Front half of a robot's forearm: it turns on axis J4, carries the wrist on J5 and houses two motors. Datum: the wrist centre; x back along J4, y right along J5.

- J4 reducer: output face at x = 284, ⌀70, eight M4 and a ⌀3 dowel on ⌀62. Behind it, parts of ⌀90, then ⌀106 from x = 320. The forearm's end face is at x = 332.
- Cable sleeve through J4: spigot ⌀40, four M3 on ⌀46.
- J5 reducer, right: body ⌀63, flange ⌀79 seated at y = 50, six screws M4 and a ⌀3 dowel on ⌀71.
- Wrist bearing, left: ⌀65, y = -43 to -50.
- Wrist body: ⌀100, y = -42 to 41, and to 38 within 46 of J5; swings ±115° from straight ahead, with a ⌀82 nose that reaches 68 from J5 and a ⌀63 tool flange that reaches 90.
- Motors: 40 square, 98 long, across the fork at x = 99.7 and 143.2, with belts outside. Each hangs from a plate with four M4, ±11 along x and ±34 in height from its axis: the first on the right, the second on the left.
- Closures: a belt cover on each flank at y = ±56, seven M3; a ⌀92 hatch on the right at x = 228, y = 60, four M4 on ⌀81; a ⌀72 grommet in the wall behind the wrist.
- On top, at z = 58: tool socket ⌀20 with four M3 in a square of 21, at x = 187, y = -8; air outlet M12x1 at x = 238 and vent M5 at x = 149, both at y = -30.
- Loads: 200 Nm tilting J4 in a stop on the brakes, 70 Nm about J5.
- Dust and weld spatter. 300 a year.

The part has to be a stiff closed box at the neck and two open arms at the front, and light, because it hangs at the end of the robot. A cored sand casting in A356 with 5 mm walls gives that at 300 a year.

- The neck's wall is 9 mm thick and takes the J4 screws. Its ⌀40 bore, which centres the sleeve, also lets a cutter through, so both sides are faced in one set-up and the screw heads sit square.
- The arms stand 44 mm either side of the middle, 2 mm clear of the wrist on the left.
- On the right a ⌀86 boss reaches in to y = 40. The wall there is 10 mm, enough for two diameters of M4 thread, and still clears the wrist by 2 mm.
- The left seat, ⌀65, is larger than the right one, ⌀63, so one tool bores both from the left, in line.
- Motors pass through windows in both flanks and hang on ledges at y = ±42.

The model, in CadQuery:

```python
"""Fork."""

import math
import cadquery as cq

PITCH = {3: 0.5, 4: 0.7}
CLEAR = {4: 4.5}
BACK = (1, 0, 0)
RIGHT = (0, 1, 0)

FOREARM = 660
ZERO_W, J5_ZERO_ANGLE = 3, 135  # at an axis's zero a gauge blade drops into both its notches
J4_SEAM = 328
SEAM_GAP = 1
STOCK = 3  # on cast faces that are machined
FIT = 0.02  # off the radius of a spigot
RV_RECESS = 3
OUT_DOWEL_D, OUT_DOWEL_DEPTH = 3, 5  # it clocks a link on a strain wave unit's output
WAVE20_OUT_D, WAVE20_SEAT, WAVE20_OUT_PCD, WAVE20_OUTS = 70, 40, 62, 8
WAVE17_BODY_D, WAVE17_PCD, WAVE17_SCREW, WAVE17_SCREWS = 63, 71, 4, 6
SERVICE_D, SERVICE_HOLE, SERVICE_PCD, SERVICE_RIM = 92, 70, 81, 14
CARRIER_T = 8
J5_CENTRES = 99.7
J6_CENTRES = 143.2
SLEEVE_SPIGOT_D, SLEEVE_PCD, SLEEVE_SCREW = 40, 46, 3
NECK_X = FOREARM - J4_SEAM - SEAM_GAP
# x, half width, half height, squareness
FORK_ROWS = [
    (NECK_X + STOCK, 58, 58, 2), (322, 59, 58, 2), (290, 65, 58, 2.6), (240, 71, 57, 3.8), (175, 73, 56, 5.2), (100, 73, 55, 5.5),
    (40, 73, 52, 6.5),
    (0, 73, 50, 7), (-14.5, 72.5, 47.5, 7), (-27, 70.5, 42, 7), (-37, 67, 33, 7), (-44.5, 63.5, 22, 7), (-48, 61.5, 12.5, 7),
    (-49.3, 60.5, 4, 7)]
FORK_WALL, FORK_SLOT, CROTCH_X, CROTCH_HOLE_D = 5, 44, 73, 72
COVER_Y = 56
COVER_END = 175
COVER_SPOTS = [(-44, 0), (2, -44), (2, 44), (95, -45.5), (95, 45.5), (168, -45.5), (168, 45.5)]
POCKET_R, POCKET_END, POCKET_CORNER, POCKET_FLOOR = 40, 168, 4.5, 50
POCKET_STEP, POCKET_LEDGE, POCKET_WALL, POCKET_WINDOW = 76, 42, 35, (78, 166, 29.5)
J4_AXIS = cq.Plane((NECK_X + SEAM_GAP - CARRIER_T - WAVE20_SEAT, 0, 0), RIGHT, BACK)
NECK_D, NECK_DEPTH, NECK_INNER_D, NECK_WALL = 108, 16, 96, 9
NECK_BORE, NECK_PAD_D, NECK_FACED_D = SLEEVE_SPIGOT_D, 80, 70.5
FORK_TOP = 58
SOCKET_X, SOCKET_Y, SOCKET_W, SOCKET_PITCH, SOCKET_D = 187, -8, 28, 21, 20
AIR_OUTLET, AIR_OUTLET_D = (238, -30), 12
VENT, VENT_D = (149, -30), 5
TOP_DEPTH = 11
J5_BOSS_D, J5_BOSS_Y = 86, 40  # inside the right arm: it gives the J5 reducer's screws two diameters of thread
J5_CASE_SLOT_LENGTH, J5_CASE_SLOT_DEPTH = 4, 6  # for the dowel in the J5 reducer's flange
BARREL_D = 100
SUPPORT_D = 65  # bearing 6810


def side(y, x=0):
    """A plane on one side of the fork or wrist, looking outward."""
    return cq.Plane((x, y, 0), BACK, (0, math.copysign(1, y), 0))


FORK_HATCH = side(60, 228)  # for the wrist's plugs, the air hose and the sleeve's bush


def turned(profile, at=cq.Plane.XY()):
    """The solid that a half section of (radius, level) sweeps about a plane's axis."""
    section = cq.Plane(at.origin, at.xDir, at.yDir * -1)
    return cq.Workplane(section).polyline(profile).close().revolve(360, (0, 0, 0), (0, 1, 0))


def drum(d, start, end, at):
    return cq.Workplane(at).workplane(offset=start).circle(d / 2).extrude(end - start)


def block(xs, ys, zs):
    return cq.Workplane(origin=(min(xs), min(ys), min(zs))).box(*(abs(b - a) for a, b in (xs, ys, zs)), centered=False)


def rounded(w, h, r):
    return cq.Sketch().rect(w, h).vertices().fillet(r)


def drills(spots, d, depth, kind="through"):
    """What the drills and taps take out. Threads stand at their major diameter."""
    profile = [(0, 1), (d / 2, 1)]
    if kind == "through":
        profile += [(d / 2, -depth - 0.5), (0, -depth - 0.5)]
    else:
        r = (d - (PITCH[d] if kind == "tapped" else 0.2)) / 2
        drilled = depth + (2.5 * PITCH[d] if kind == "tapped" else 1.5)
        profile += [(d / 2, -depth), (r, -depth), (r, -drilled), (0, -drilled - 0.36 * r)]
    tool = turned(profile).val()
    return spots.eachpoint(lambda loc: tool.moved(loc), True)


def notch(at, r, depth):
    """A zero notch in the rim of a joint's face. The plane's x points to it, and its round bottom lies at the radius r."""
    return cq.Workplane(at).workplane(offset=1).center(r + 5, 0).slot2D(10, ZERO_W).extrude(-depth - 1)


def outline(x, w, h, n):
    """A cross-section of the fork. n: 2 is round, 7 nearly square. Flat flanks lean in for draft."""
    lean = min(0.03 * h * min(n - 2, 1), 0.3 * w)
    fine = []
    for k in range(201):
        turn = k * math.pi / 200
        rise = math.sin(turn) ** (2 / n) if 0 < k < 200 else 0
        fine.append(((w - lean * rise) * math.copysign(abs(math.cos(turn)) ** (2 / n), 100 - k), h * rise))
    run = [0]
    for p, q in zip(fine, fine[1:]):
        run.append(run[-1] + math.dist(p, q))
    points = []
    for k in range(1, 12):
        s = run[-1] * k / 12
        i = sum(u <= s for u in run) - 1
        t = (s - run[i]) / (run[i + 1] - run[i])
        points.append([p + (q - p) * t for p, q in zip(fine[i], fine[i + 1])])
    edges = []
    for way in (1, -1):
        spots = [cq.Vector(x, y, way * z) for y, z in [(w, 0), *points, (-w, 0)]]
        ways = [cq.Vector(0, -lean, z).normalized() * (run[-1] / 12) for z in (way * h, -way * h)]
        edges.append(cq.Edge.makeSpline(spots, tangents=ways, parameters=list(range(13)), scale=False))
    return cq.Wire.assembleEdges(edges)


def even(rows, count):
    """Rows at even steps, on curves through the given ones that never overshoot."""
    steps = [math.dist(p[:3], q[:3]) for p, q in zip(rows, rows[1:])]
    rates = [[(v - u) / h for u, v in zip(p, q)] for p, q, h in zip(rows, rows[1:], steps)]
    slopes = [rates[0], *([2 * u * v / (u + v) if u * v > 0 else 0 for u, v in zip(p, q)] for p, q in zip(rates, rates[1:])), rates[-1]]
    out = []
    for i in range(count):
        s, k = i * sum(steps) / (count - 1), 0
        while k < len(steps) - 1 and s > steps[k]:
            s, k = s - steps[k], k + 1
        t, h = s / steps[k], steps[k]
        out.append([(1 + 2 * t) * (1 - t) ** 2 * p + t * (1 - t) ** 2 * h * u + t * t * (3 - 2 * t) * q + t * t * (t - 1) * h * v
                    for p, q, u, v in zip(rows[k], rows[k + 1], slopes[k], slopes[k + 1])])
    return out


def body(rows, wall=0.0, count=24):
    """One smooth solid through rows (x, half width, half height, n). With a wall: the room inside it."""
    rows, wires = even(rows, count), []
    for k, (x, w, h, n) in enumerate(rows):
        before, after = rows[max(k - 1, 0)], rows[min(k + 1, count - 1)]
        dx, dw, dh = (after[i] - before[i] for i in range(3))
        run = math.hypot(dx, dw)
        wires.append(outline(x - wall * dw / run, w + wall * dx / run, h - wall * math.hypot(1, dh / run), n))
    return cq.Workplane(obj=cq.Solid.makeLoft(wires))


fork_outside = (
    body(FORK_ROWS, count=40)
    .union(cq.Workplane(origin=(SOCKET_X, SOCKET_Y, FORK_TOP + 2))
           .placeSketch(rounded(SOCKET_W + 2, SOCKET_W + 2, 4)).extrude(-15, taper=-8))
    .union(cq.Workplane(origin=(0, 0, FORK_TOP + 2)).moveTo(*AIR_OUTLET).circle(17).extrude(-15, taper=-8))
    .union(cq.Workplane(origin=(0, 0, FORK_TOP + 2)).moveTo(*VENT).circle(6).extrude(-15, taper=-8))
)

# The motor box with its two windows and its hatch, the slot for the wrist, and the two flanks where the covers go.
x0, x1, half = POCKET_WINDOW
# metal that stays: both end walls, the neck's pad, the backing of the top fittings, the hatch's rim, the cheeks
fork_core = (
    body(FORK_ROWS[:7], FORK_WALL, count=14)
    .cut(block((0, CROTCH_X + FORK_WALL), (-90, 90), (-70, 70)))
    .cut(block((J4_AXIS.origin.x - NECK_WALL, 350), (-90, 90), (-70, 70)))
    .cut(drum(NECK_PAD_D, -NECK_WALL - STOCK, 0, J4_AXIS))
    .cut(block((168, 254), (-44, 10), (FORK_TOP - TOP_DEPTH, 70)))
    .cut(drum(SERVICE_D + 12, -SERVICE_RIM, 30, FORK_HATCH))
)
for way in (1, -1):
    fork_core = fork_core.cut(block((0, COVER_END + 3), (way * POCKET_WALL, way * 90), (-70, 70)))
fork_core = (
    fork_core
    .union(cq.Workplane("XZ", origin=((x0 + x1) / 2, COVER_Y + 5, 0))
           .placeSketch(rounded(x1 - x0, 2 * half, 4)).extrude(2 * (COVER_Y + 5)))
    .union(drum(SERVICE_HOLE, -SERVICE_RIM - 2, 20, FORK_HATCH))
    .union(drum(CROTCH_HOLE_D, CROTCH_X - 2, CROTCH_X + FORK_WALL + 0.5, cq.Plane.YZ()))
    .union(cq.Workplane(origin=(CROTCH_X - 70, 0, -65)).placeSketch(rounded(140, 2 * FORK_SLOT, 3)).extrude(130))
)
for way in (1, -1):
    fork_core = fork_core.union(block((-60, COVER_END - STOCK), (way * (COVER_Y + STOCK), way * 80), (-65, 65)))
fork_core = fork_core.cut(turned([(0, J5_BOSS_Y), (J5_BOSS_D / 2, J5_BOSS_Y), (J5_BOSS_D / 2 + 3, FORK_SLOT + 1), (0, FORK_SLOT + 1)],
                                 side(0)))

end, out = NECK_X - J4_AXIS.origin.x, WAVE20_OUT_D / 2
neck_core = drum(NECK_INNER_D - 2 * STOCK, RV_RECESS + STOCK, end + STOCK + 2, J4_AXIS)
fork = fork_outside.cut(fork_core).cut(neck_core)

# machined: flanks, top pads and neck; belt pockets and ledges; the J5 seats, bored in line; the hatch's seat, zero notches and holes
for way in (1, -1):
    fork = fork.cut(block((-60, COVER_END), (way * COVER_Y, way * 80), (-65, 65)))
fork = (
    fork
    .cut(cq.Workplane(origin=(200, -19, FORK_TOP)).placeSketch(rounded(130, 66, 10)).extrude(12))
    .cut(turned([(0, end + 5), (70, end + 5), (70, end), (NECK_D / 2, end), (NECK_D / 2, end - NECK_DEPTH),
                 (NECK_INNER_D / 2, end - NECK_DEPTH), (NECK_INNER_D / 2, RV_RECESS), (out + 0.5, RV_RECESS),
                 (out, RV_RECESS - 0.5), (out, 0), (NECK_BORE / 2, 0), (NECK_BORE / 2, -NECK_WALL),
                 (NECK_FACED_D / 2, -NECK_WALL), (NECK_FACED_D / 2, -NECK_WALL - STOCK - 1), (0, -NECK_WALL - STOCK - 1)],
                J4_AXIS))
)
for way, d, centres in ((1, WAVE17_BODY_D, J5_CENTRES), (-1, SUPPORT_D, J6_CENTRES)):
    pocket = (
        cq.Workplane(side(way * POCKET_FLOOR))
        .moveTo(0, POCKET_R).lineTo(POCKET_END, POCKET_R).lineTo(POCKET_END, -POCKET_R).lineTo(0, -POCKET_R)
        .threePointArc((-POCKET_R, 0), (0, POCKET_R)).close()
        .extrude(20)
        .edges("|Y and >X").fillet(POCKET_CORNER)
    )
    ledge = (
        cq.Workplane(side(way * POCKET_LEDGE, (POCKET_END + POCKET_STEP) / 2))
        .placeSketch(rounded(POCKET_END - POCKET_STEP, 2 * POCKET_R, POCKET_CORNER)).extrude(20)
    )
    seat = turned([(0, 1), (d / 2 + 0.5, 1), (d / 2 + 0.5, 0), (d / 2, -0.5), (d / 2, -11), (0, -11)], side(way * POCKET_FLOOR))
    cover_holes = drills(cq.Workplane(side(way * COVER_Y)).pushPoints(COVER_SPOTS), 3, 7, "tapped")
    ledge_holes = drills(cq.Workplane(side(way * POCKET_LEDGE, centres)).rarray(22, 68, 2, 2), 4, POCKET_LEDGE - POCKET_WALL)
    fork = fork.cut(pocket).cut(ledge).cut(seat).cut(cover_holes).cut(ledge_holes)

socket_top = cq.Plane((SOCKET_X, SOCKET_Y, FORK_TOP), BACK, (0, 0, 1))
top = cq.Workplane(origin=(0, 0, FORK_TOP))
j5_bearing = (math.cos(math.radians(J5_ZERO_ANGLE)), 0, math.sin(math.radians(J5_ZERO_ANGLE)))
fork = (
    fork
    .cut(drum(SOCKET_D, -12, 1, socket_top))
    .cut(drum(SERVICE_D + 1, 0, 20, FORK_HATCH))
    .cut(notch(cq.Plane((NECK_X, 0, 0), RIGHT, BACK), 58 - ZERO_W / 2, 5))
    .cut(notch(cq.Plane((0, COVER_Y, 0), j5_bearing, RIGHT), BARREL_D / 2 - 2, COVER_Y - FORK_SLOT + 0.5))
    .cut(cq.Workplane(side(POCKET_FLOOR)).workplane(offset=1).center(0, WAVE17_PCD / 2)
         .slot2D(J5_CASE_SLOT_LENGTH, OUT_DOWEL_D + 2 * FIT, 90).extrude(-J5_CASE_SLOT_DEPTH - 1))
    # the neck: the J4 unit's screws and dowel, and the sleeve's screws
    .cut(drills(cq.Workplane(J4_AXIS).polarArray(WAVE20_OUT_PCD / 2, 180 / WAVE20_OUTS, 360, WAVE20_OUTS), CLEAR[4], NECK_WALL))
    # midway between two screws of a strain wave unit's output
    .cut(drills(cq.Workplane(J4_AXIS).pushPoints([(-WAVE20_OUT_PCD / 2, 0)]), OUT_DOWEL_D, OUT_DOWEL_DEPTH, "dowel"))
    .cut(drills(cq.Workplane(J4_AXIS).polarArray(SLEEVE_PCD / 2, 45, 360, 4), SLEEVE_SCREW, NECK_WALL))
    # the J5 reducer's case, the top fittings and the hatch
    .cut(drills(cq.Workplane(side(POCKET_FLOOR)).polarArray(WAVE17_PCD / 2, 0, 360, WAVE17_SCREWS), WAVE17_SCREW,
                POCKET_FLOOR - J5_BOSS_Y))
    .cut(drills(cq.Workplane(socket_top).rarray(SOCKET_PITCH, SOCKET_PITCH, 2, 2), 3, TOP_DEPTH))
    .cut(drills(top.pushPoints([AIR_OUTLET]), AIR_OUTLET_D, TOP_DEPTH))
    .cut(drills(top.pushPoints([VENT]), VENT_D, TOP_DEPTH))
    .cut(drills(cq.Workplane(FORK_HATCH).polarArray(SERVICE_PCD / 2, 45, 360, 4), 4, 8, "tapped"))
)

result = fork
```
